Holds the throttle cable's sheath and a vacuum capsule on the side of a carburettor. Datum: the first fixing screw at the mounting face; x outward, y toward the second screw, z up.

- Fixings: M5 threads in two posts at (0, 0, 0) and (0, 16.5, 0). A third post, without thread, supports at (0, 4.5, -14.5).
- Cable: a 13 mm grommet, centred at (56.5, -50.5, 9.8). The sheath's line lies in the y-z plane and rises 25° away from the carburettor. It must go in without threading the cable through. Load: 60 N along the sheath.
- Capsule support: a flat plate against an underside at z = -19, on two M3 studs at (23.5, -21) and (33, -21). Knocks of 25 N act on the capsule.
- Spring anchor: a plate against an underside at z = 19.5, with an M4 screw at (15, 0.5) and an M2.5 screw from below at (23, -1).
- Road salt; 30,000 a year.

Three levels must be joined: the posts' upright face, an upper plane for cable and anchor, and a lower one for the capsule. One sheet does it, with an arm bent out at the top and a shelf at the bottom. Separate brackets would add screws and let cable and capsule shift.

The sheet is 2.5 mm structural steel S235, bent at a radius of one thickness. The cable's 60 N acts 55 mm out from the upright plate. Its level part, 54 N, gives 3.0 N m, or about 90 MPa across the 32 mm of plate left beside the first screw, against a yield of 235.

The arm's end is bent down by 65°, which sets it square to the sheath. Its 13 mm hole opens to the side through a 7.5 mm mouth, so the cable goes in sideways and its grommet is then pushed into the hole.

The anchor's M2.5 thread is tapped straight into the arm, and the studs press into 3 mm holes. A progressive die forms the piece, which is then zinc plated.

The part in CadQuery (millimetres):

```python
"""Bracket.

x, y and z here are the brief's y, z and x, and the first fixing screw is at (-20.5, 56, 0).
The sketches of the arm and the shelf run along the brief's x and y, with that screw at (36, -20.5).
"""

import math
import cadquery as cq

POST_X = 36
POSTS = [(-20.5, 56), (-4, 56)]
BRACKET_T, BRACKET_TOP, SHELF_Z, FORK_Y, FORK_ANGLE = 2.5, 78, 37, -63.5, 65
SHELF_STUDS, ANCHOR_SCREWS = [(59.5, -41.5), (69, -41.5)], [(51, -20), (59, -21.5)]


def shape(*corners):
    """A flat sketch through corners (x, y) or (x, y, radius)."""
    points = [c[:2] for c in corners]
    sketch = cq.Sketch().polygon(points + points[:1])
    for x, y, radius in (c for c in corners if len(c) == 3):
        sketch = sketch.reset().vertices(cq.selectors.NearestToPointSelector((x, y, 0))).fillet(radius)
    return sketch.reset()


t, root = BRACKET_T, POST_X + 2 * BRACKET_T
high, low = BRACKET_TOP - 2 * t, SHELF_Z + 2 * t

# Plate on the posts
plate = (
    cq.Workplane("XY")
    .placeSketch(shape((-42, high), (-40.5, 51, 10), (-48, low + 2), (-48, low), (-35.5, low), (-30, low, 3), (-23, 35.5, 4), (-10, 35.5, 5), (3.5, 52, 6), (3.5, high)))
    .extrude(t)
    .pushPoints(POSTS)
    .circle(2.75)
    .cutBlind(t)
)

# Bends from the plate to the arm and to the shelf
arm_bend = (
    cq.Workplane("XZ", origin=(0, high, 0))
    .moveTo(-42, 0)
    .rect(45.5, t, centered=False)
    .revolve(90, (0, 2 * t), (1, 2 * t))
)
shelf_bend = (
    cq.Workplane("XZ", origin=(0, low, 0))
    .moveTo(-48, 0)
    .rect(12.5, t, centered=False)
    .revolve(90, (0, 2 * t), (-1, 2 * t))
)

arm_plane, shelf_plane = (
    cq.Plane(origin=(0, y, -POST_X), xDir=(0, 0, 1), normal=(0, 1, 0))
    for y in (BRACKET_TOP - t, SHELF_Z)
)
shelf = (
    cq.Workplane(shelf_plane)
    .placeSketch(shape((root, -48), (75, -48, 5), (75, -35.5, 5), (root, -35.5)))
    .extrude(t)
    .pushPoints(SHELF_STUDS)
    .circle(1.5)
    .cutBlind(t)
)
arm = (
    cq.Workplane(arm_plane)
    .placeSketch(shape((root, -42), (48, -42.5, 12), (64.5, FORK_Y + 2.5), (64.5, FORK_Y), (103.5, FORK_Y), (103.5, -53, 4), (85, -54.5, 8), (54, -4, 18), (root + 2, 3.5), (root, 3.5)))
    .extrude(t)
    .pushPoints(ANCHOR_SCREWS[:1])
    .circle(2.25)
    .cutBlind(t)
    .pushPoints(ANCHOR_SCREWS[1:])  # tapped M2.5
    .circle(2.5 / 2)
    .cutBlind(t)
)

# Bend from the arm to the fork
fork_bend = (
    cq.Workplane("YZ", origin=(FORK_Y, 0, 0))
    .moveTo(BRACKET_TOP - t, 64.5 - POST_X)
    .rect(t, 39, centered=False)
    .revolve(FORK_ANGLE, (high, 0), (high, 1))
)

# Fork, takes the 13 mm grommet of the throttle cable
s, c = math.sin(math.radians(FORK_ANGLE)), math.cos(math.radians(FORK_ANGLE))
fork_plane = cq.Plane(
    origin=(FORK_Y - t * s, high + t * c, 103.5 - POST_X),
    xDir=(0, 0, -1),
    normal=(-s, c, 0),
)
fork = (
    cq.Workplane(fork_plane)
    .placeSketch(shape((0, 0), (39, 0), (38, 3), (31.5, 19.3, 7), (0, 19.3, 4), (-1.5, 13.8, 2), (10, 13.8), (10, 6.3), (-7.5, 6.3, 2.5), (-7.5, 1, 2.5), (0, 1)))
    .extrude(t)
    .pushPoints([(11, 9.7)])
    .circle(6.5)
    .cutBlind(t)
)

result = (
    plate.union(arm_bend)
    .union(shelf_bend)
    .union(shelf)
    .union(arm)
    .union(fork_bend)
    .union(fork)
)
```
